- Holds the inner end of a drone's arm socket under a cross beam. One for each side; a single shape should serve both. 100 a year.
- Datum: the socket's axis, at the middle of this part; "up" is square to that axis.
- Socket: 54 mm outside, with 8 mm of seat free toward its mouth and 13 mm the other way. It is bonded in, with the socket aligning the part.
- Beam face: 59.8 mm up, tilted 13.1 degrees along the socket, rising away from its mouth. Two M4 screws come down through the beam, square to that face, 34 mm apart across the axis and 1 mm from the face's middle toward the mouth.
- A 4 mm dowel, pressed in from below, keys socket and arm. It lies 23.8 degrees from straight down, to one side on the left of the craft and to the other on the right.
- Load: 1.6 kN square to the socket, 24 degrees off "up", either way.
- Room: 33 mm radius round the socket below its axis. Outdoors, under a cover.

The load is large for the room, and the sloping foot must meet the bore at a true angle. I mill the part from 6061-T6 plate, 9 mm thick.

A ring of 64 mm goes round the socket, with a 54.2 mm bore that leaves a thin glue gap. Its two sides have 2 x 9 x 4.9 = 88 mm², so 1.6 kN gives 18 MPa.

The foot is 48 mm wide. The slanting load both pulls and tips it, so the worse screw sees 0.73 + 0.65 x 60 / 34 = 1.9 kN. That is about 210 MPa in an M4 screw, well inside class 8.8. The threads are 10 mm deep, because aluminium needs the length.

A 20 mm hole between ring and foot saves weight and leaves about 6 mm above and below. Two dowel holes of 3.98 mm, one for each side of the craft, let the same part fit left and right.

The model, in build123d:

```python
"""Inner pylon."""

import math
from build123d import *

SIDES = (-1, 1)  # left (port), right
BASE = (Align.CENTER, Align.CENTER, Align.MIN)
BOND = 0.2
DOWEL_HOLE = 3.98
HULL_SLOPE = 20
HULL = Pos(0, -699, 298) * Rot(HULL_SLOPE, 0, 0)
ARM_SWEEP = 30
LOW_SPAN = 668
LOW_PAIR = Pos(0, -644, 312) * Rot(-7, 0, 0)  # each pair of arms leans toward the middle
LOW_MOUTH = 590
SOCKET_D = 54
KEY_AT = 82
PYLON_AT, PYLON_D, PYLON_T, PYLON_FOOT, PYLON_SCREWS, PYLON_BORE, PYLON_TAP, PYLON_WINDOW = (26, KEY_AT), 64, 9, 48, 34, SOCKET_D + BOND, 10, 20
LONGERON_LOW = -85
BEAM_UNDER = (4, 15)


def point(frame, x=0, y=0, z=0):
    return (frame * Pos(x, y, z)).position


def way(frame, x=0, y=0, z=0):
    return point(frame, x, y, z) - frame.position


def at_height(frame, z):
    """Where a frame's z axis reaches that height."""
    up = way(frame, z=1)
    return frame.position + up * ((z - frame.position.Z) / up.Z)


IN_HULL = HULL.inverse()
LOW_ARMS = [LOW_PAIR * Pos(s * LOW_SPAN, 0, 0) * Rot(0, 0, s * (90 - ARM_SWEEP)) for s in SIDES]
HULL_UP = way(LOW_ARMS[1].inverse() * HULL, z=1)
PYLON_ROLL, PYLON_LEAN = math.degrees(math.atan2(HULL_UP.X, HULL_UP.Z)), math.degrees(math.asin(-HULL_UP.Y))
FAIRINGS = [IN_HULL * arm * Rot(0, s * PYLON_ROLL, 0) for s, arm in zip(SIDES, LOW_ARMS)]
PYLONS = [[frame * Pos(0, LOW_MOUTH + y, 0) for frame in FAIRINGS] for y in PYLON_AT]  # outer, inner
PYLON_H = [(at_height(pair[1], LONGERON_LOW - under) - pair[1].position).length for pair, under in zip(PYLONS, BEAM_UNDER)]
PYLON_TOPS = [Pos(0, 0, h) * Rot(PYLON_LEAN, 0, 0) for h in PYLON_H]
PYLON_TAPS = [Pos(s * PYLON_SCREWS / 2, -1, 0) for s in SIDES]


def rounded(corners):
    """A face through corners (x, y) or (x, y, radius)."""
    spots, edges, ends = [Vector(*c[:2]) for c in corners], [], []
    for k, (corner, p) in enumerate(zip(corners, spots)):
        a, b = (spots[k - 1] - p).normalized(), (spots[(k + 1) % len(spots)] - p).normalized()
        r, half = corner[2] if len(corner) > 2 else 0, math.acos(a.dot(b)) / 2
        ends.append((p + a * (r / math.tan(half)), p + b * (r / math.tan(half))))
        if r:
            edges.append(Edge.make_three_point_arc(ends[-1][0], p + (a + b).normalized() * (r / math.sin(half) - r), ends[-1][1]))
    edges += [Edge.make_line(ends[k - 1][1], ends[k][0]) for k in range(len(ends))]
    face = Face(Wire(edges))
    return face if face.normal_at().Z > 0 else -face


def symmetric(half):
    return rounded([*half, *((-c[0], *c[1:]) for c in reversed(half))])


def rod(places, d, start, end, mode=Mode.ADD):
    """A cylinder along the z axis of each place."""
    with Locations(*[p * Pos(0, 0, start) for p in (places if isinstance(places, list) else [places])]):
        Cylinder(d / 2, end - start, align=BASE, mode=mode)


def bore(places, d, start, end):
    rod(places, d, start, end, Mode.SUBTRACT)


ALONG_Y = Rot(-90, 0, 0)
PYLON_KEYS = [Rot(0, 180 + s * PYLON_ROLL, 0) for s in SIDES]  # one dowel hole for each side of the craft


def pylon_profile(k):
    with BuildSketch() as profile:
        Circle(PYLON_D / 2)
        add(symmetric([(PYLON_D / 2, 0), (PYLON_D / 2, 12, 30), (PYLON_FOOT / 2, 36, 30), (PYLON_FOOT / 2, PYLON_H[k] + 2)]))
    return profile.face()


k = 1

with BuildPart() as part:
    extrude(Plane.XZ * pylon_profile(k), PYLON_T / 2, both=True)
    split(bisect_by=Plane(PYLON_TOPS[k]), keep=Keep.BOTTOM)
    bore(ALONG_Y, PYLON_BORE, -PYLON_T, PYLON_T)
    bore(Pos(0, 0, (PYLON_H[k] + PYLON_BORE / 2) / 2) * ALONG_Y, PYLON_WINDOW, -PYLON_T, PYLON_T)
    taps = [PYLON_TOPS[k] * tap for tap in PYLON_TAPS]
    bore(taps, 4, -PYLON_TAP, 1)
    bore(taps, 3.3, -PYLON_TAP - 2, 1)
    if k:
        bore(PYLON_KEYS, DOWEL_HOLE, 0, PYLON_D)

result = part.part
```
